- Link between elbow and wrist of a desktop robot arm; the axes are parallel, 63 mm apart.
- Datum: elbow axis, x along it, z to the wrist, y to the back.
- It holds two micro servos, one on each axis, mirrored end for end. Case 22.3 × 11.8 mm, shaft 5.9 mm from the outer end; bottom at x = 12.7. A 1.3 mm lead leaves the case's outer end at x = 7.4. The ears' inner faces lie at x = −4.78, with M2 clearance holes 8.75 mm outward and 19.25 mm inward of each axis.
- Each end turns in a fork 35.96 mm wide inside, centred on x = 0. On +x a nylon push rivet for a 3.5 mm hole joins them; its tip reaches x = 13.65.
- Room: 17.7 mm about each axis.
- Two servo leads and a camera lead are tied at mid-length.
- Torque: 0.216 N m at stall. Every gram loads the elbow servo.
- 3,000 a year; servos are changed with hand tools.

Low mass and open access to two servos lead to a channel, open at the front. It is laser-cut from 1.52 mm 5052, folded twice and anodised.

The right wall's outer face is at x = −4.78, where the ears rest. The wall is cut away for 22.7 mm at each servo, through to the open front. The case slides in from there, as its lead would not pass the 0.4 mm of play from the side, and two screws hold it in tapped M2 holes. At stall each takes 216 / 28 = 7.7 N.

The left wall holds the rivets. Its inner face is 2.7 mm beyond the servos' bottoms, enough for the rivet's legs to spread.

The channel is 21.7 mm wide and 15.6 mm deep. Its back and right wall run 12.5 mm past each axis; the back corner then sweeps √(12.5² + 9.2²) = 15.5 mm, inside the 17.7 mm allowed. Triangular windows lighten the left wall and leave diagonals between them. A slot in the middle of the back takes the cable tie.

CAD program (CadQuery, mm):

```python
"""Forearm. A channel along z, open to the front, origin on the elbow axis; both ends are alike."""

import cadquery as cq

SHEET = 1.52
BEND_RATIO = 1  # inside radius over thickness, the least that 5052 takes
BEND = (1 + BEND_RATIO) * SHEET
SERVO_PLAY = 0.4
HORN_FLOOR = 1.2
LINK_W = 20
FORK_W = 39
FORK_INSIDE = FORK_W / 2 - SHEET
RIVET_D = 3.5
MICRO_L = 22.3
MICRO_SHAFT_IN = 5.9
MICRO_EAR_Z = 17.5
MICRO_PITCH = 28
MICRO_SPLINE_TOP = 29.5
MICRO_MID = MICRO_L / 2 - MICRO_SHAFT_IN
MICRO_HOLES = [MICRO_MID - MICRO_PITCH / 2, MICRO_MID + MICRO_PITCH / 2]
MICRO_TALL = MICRO_SPLINE_TOP + HORN_FLOOR
FOREARM = 63
MICRO_X = MICRO_TALL - FORK_INSIDE
FOREARM_RIGHT, FOREARM_LEFT, FOREARM_BACK, FOREARM_FRONT = MICRO_X - MICRO_EAR_Z, 16.9, 9.2, -6.4
RIGHT_OVER, LEFT_OVER = 12.5, 8.5
SCALLOP_L, SCALLOP_H = 16, 3
TRUSS = [[(-4.2, 19.3), (4.6, 19.3), (-4.2, 10.5)], [(4.6, 15.9), (4.6, 7.5), (-3.8, 7.5)]]
WINDOW, WINDOW_Y = (7.5, 16), -0.5
BACK_SLOT, BACK_SLOT_OVER = (8.8, 4.5), 7  # for cable ties


def u_channel(width, height, length, thickness=SHEET):
    """A folded U with its web at the back, outside sizes, from the origin up."""
    outer = (
        cq.Workplane("XY")
        .box(width, height, length, centered=False)
        .edges("|Z and >Y")
        .fillet((1 + BEND_RATIO) * thickness)
    )
    inner = (
        cq.Workplane("XY", origin=(thickness, 0, 0))
        .box(width - 2 * thickness, height - thickness, length, centered=False)
        .edges("|Z and >Y")
        .fillet(BEND_RATIO * thickness)
    )
    return outer.cut(inner)


middle, half = (FOREARM_LEFT + FOREARM_RIGHT) / 2, FOREARM / 2
left_wall = cq.Workplane("YZ", origin=(FOREARM_LEFT, 0, 0))
right_wall = cq.Workplane("YZ", origin=(FOREARM_RIGHT, 0, 0))
back = cq.Workplane("XZ", origin=(0, FOREARM_BACK, 0))

arm = u_channel(
    FOREARM_LEFT - FOREARM_RIGHT, FOREARM_BACK - FOREARM_FRONT, half + RIGHT_OVER
).translate((FOREARM_RIGHT, FOREARM_FRONT, -RIGHT_OVER))
arm = arm.cut(
    left_wall.center(0, -LEFT_OVER - RIGHT_OVER / 2).rect(2 * LINK_W, RIGHT_OVER).extrude(-BEND)
)
arm = arm.edges(
    cq.selectors.NearestToPointSelector((FOREARM_LEFT - SHEET / 2, FOREARM_FRONT, -LEFT_OVER))
).fillet(4)
arm = arm.edges(
    cq.selectors.NearestToPointSelector((FOREARM_RIGHT + SHEET / 2, FOREARM_FRONT, -RIGHT_OVER))
).fillet(2)

for corners in TRUSS:
    arm = arm.cut(left_wall.polyline(corners).close().extrude(-SHEET).edges("|X").fillet(0.4))
scallop = [
    (FOREARM_FRONT, half - SCALLOP_L / 2),
    (FOREARM_FRONT + SCALLOP_H, half - SCALLOP_L / 2 + SCALLOP_H),
    (FOREARM_FRONT + SCALLOP_H, half),
    (FOREARM_FRONT, half),
]
arm = arm.cut(left_wall.polyline(scallop).close().extrude(-SHEET))
arm = arm.cut(left_wall.circle(RIVET_D / 2).extrude(-SHEET))

arm = arm.cut(
    right_wall.center(0, MICRO_MID).rect(2 * LINK_W, MICRO_L + SERVO_PLAY).extrude(BEND)
)
arm = arm.cut(
    right_wall.pushPoints([(0, z) for z in MICRO_HOLES]).circle(2 / 2).extrude(SHEET)  # tapped M2
)
arm = arm.cut(
    right_wall.center(WINDOW_Y, half).rect(*WINDOW).extrude(SHEET).edges("|X").fillet(1)
)
arm = arm.cut(
    back.pushPoints([(middle, -BACK_SLOT_OVER), (middle, half)]).slot2D(*BACK_SLOT).extrude(SHEET)
)

result = arm.mirror("XY", (0, 0, half), union=True)
```
